Holds the lamp and the circuit board of an optical encoder on a motor's rear face, which is the datum. Angles run round the shaft.
- Centring: a 20 mm register, 1.2 mm high
- Board: 46 mm across, 1.6 mm thick, underside at 9.9 mm; three M2 screws pass through to the motor on a 40 mm circle at 75°, 195° and 315°; two 1.6 mm locating holes at 20.3 mm radius, 97° and 262°
- Code disc: 34 mm across, turns at 7.5 to 8.5 mm height; its 16 mm hub begins at 1.8 mm
- Lamp: 4.7 mm can, 4.2 mm high, flange 5.4 × 0.4 mm, shining up through the disc at 14 mm radius, 135°; two leads 2.54 mm apart run outward beneath it and up to the board at 20.3 mm radius
- A hex key must reach the hub's set screw from the side, at 4.5 mm height and −30°
- Up to 95 °C; heights must hold, as they set the reading gap
- 30,000 a year

Lamp, disc and board must keep their distances at 95 °C, so I mould one cup in PPS with 40% glass, which stays stiff and stable when hot. It is 9.9 mm high, with a floor of 1.5 mm and a drafted wall of 1.3 to 1.6 mm.

The three screw bosses run the full height and clear the disc by about 0.6 mm. Two 1.52 mm pegs locate the board, so the screws only clamp it.

The lamp's flange sits at 2.6 mm height, which puts the top of the can 0.7 mm under the disc. A channel below the seat, with its floor at 0.8 mm, takes the leads out and up. A notch 4 mm wide in the wall, open toward the board, lets the hex key in.

Seat, channel, notch and screw holes all open toward the board. The mould therefore needs only two halves, parted flat at the underside, and no slides.

CAD program (CadQuery, mm):

```python
"""Encoder carrier. A cup round the code disc, with a seat for the lamp, and three bosses and two pegs for the board."""

from math import cos, radians, sin
import cadquery as cq

COVER_AT = 112.5
CLEAR = {2: 2.2, 2.5: 2.7, 3: 3.4}
KEY_TURN = -30
REGISTER_D = 20
DISC_AT = 120
DISC_T = 1
TRACK_R = 14
TRACK_TURN = 135
READ_GAP, RECEIVER = 0.5, (5, 5, 0.9)
BOARD_AT = DISC_AT + DISC_T + READ_GAP + RECEIVER[2]
BOARD_T = 1.6
CARRIER_R, CARRIER_TURN, CARRIER_D, CARRIER_WALL, CARRIER_BOSS_D = 20, 75, 41.5, 1.5, 5
KEY_WAY_W, KEY_WAY_AT = 4, 115                  # notch in the carrier, through which a key reaches the hub's screw
BOARD_PEG_R, BOARD_PEG_TURNS, BOARD_PEG_HOLE = 20.3, (97, 262), 1.6
LAMP_FLANGE = (5.4, 0.4)
LAMP_LEADS = 2.54
LAMP_SEAT = 2.6
LAMP_FLOOR = 0.8
LAMP_CUP_H = 5.5


def polar(r, turn):
    return r * cos(radians(turn)), r * sin(radians(turn))


CARRIER_H, CARRIER_BORE = BOARD_AT - COVER_AT, REGISTER_D + 0.2
BOARD_PEGS = [polar(BOARD_PEG_R, turn) for turn in BOARD_PEG_TURNS]


def carrier_pins():
    """Screw holes, the key's way, the lamp's seat and the channel for its leads under it, all formed from the board's side."""
    screws = (
        cq.Workplane("XY").workplane(offset=CARRIER_H)
        .polarArray(CARRIER_R, CARRIER_TURN, 360, 3)
        .circle(CLEAR[2] / 2 + 0.1)
        .extrude(-CARRIER_H, taper=0.6)
    )
    key_way = (
        cq.Workplane("XY").workplane(offset=KEY_WAY_AT - COVER_AT)
        .polarArray(CARRIER_D / 2, KEY_TURN, 360, 1)
        .rect(2 * CARRIER_WALL + 2, KEY_WAY_W)
        .extrude(BOARD_AT - KEY_WAY_AT, taper=-1)
    )
    seat = (
        cq.Workplane("XY").workplane(offset=LAMP_SEAT)
        .pushPoints([polar(TRACK_R, TRACK_TURN)])
        .circle(LAMP_FLANGE[0] / 2 + 0.05)
        .extrude(CARRIER_H - LAMP_SEAT, taper=-0.6)
    )
    channel = (
        cq.Workplane("XY").workplane(offset=LAMP_FLOOR)
        .polarArray(TRACK_R + 4.2, TRACK_TURN, 360, 1)
        .rect(10, LAMP_LEADS + 1)
        .extrude(CARRIER_H - LAMP_FLOOR, taper=-0.6)
    )
    return screws.union(key_way).union(seat).union(channel)


cavity = (
    cq.Workplane("XY").workplane(offset=CARRIER_H)
    .circle(CARRIER_D / 2 - CARRIER_WALL)
    .extrude(CARRIER_WALL - CARRIER_H, taper=1)
)
bosses = (
    cq.Workplane("XY")
    .polarArray(CARRIER_R, CARRIER_TURN, 360, 3)
    .circle(CARRIER_BOSS_D / 2)
    .extrude(CARRIER_H, taper=1)
)
peg_posts = (
    cq.Workplane("XY")
    .pushPoints(BOARD_PEGS)
    .circle(BOARD_PEG_HOLE / 2 + 0.6)
    .extrude(CARRIER_H, taper=1)
)
pegs = (
    cq.Workplane("XY").workplane(offset=CARRIER_H)
    .pushPoints(BOARD_PEGS)
    .circle(BOARD_PEG_HOLE / 2 - 0.04)
    .extrude(BOARD_T, taper=2)
)
lamp_cup = (
    cq.Workplane("XY")
    .pushPoints([polar(TRACK_R, TRACK_TURN)])
    .circle(LAMP_FLANGE[0] / 2 + 1.3)
    .extrude(LAMP_CUP_H, taper=1)
)
bore = cq.Workplane("XY").circle(CARRIER_BORE / 2).extrude(LAMP_CUP_H, taper=-0.6)

carrier = (
    cq.Workplane("XY")
    .circle(CARRIER_D / 2)
    .extrude(CARRIER_H, taper=1)
    .cut(cavity)
    .union(bosses)
    .union(peg_posts)
    .union(pegs)
    .union(lamp_cup)
    .cut(bore)
    .cut(carrier_pins())
)

result = carrier
```
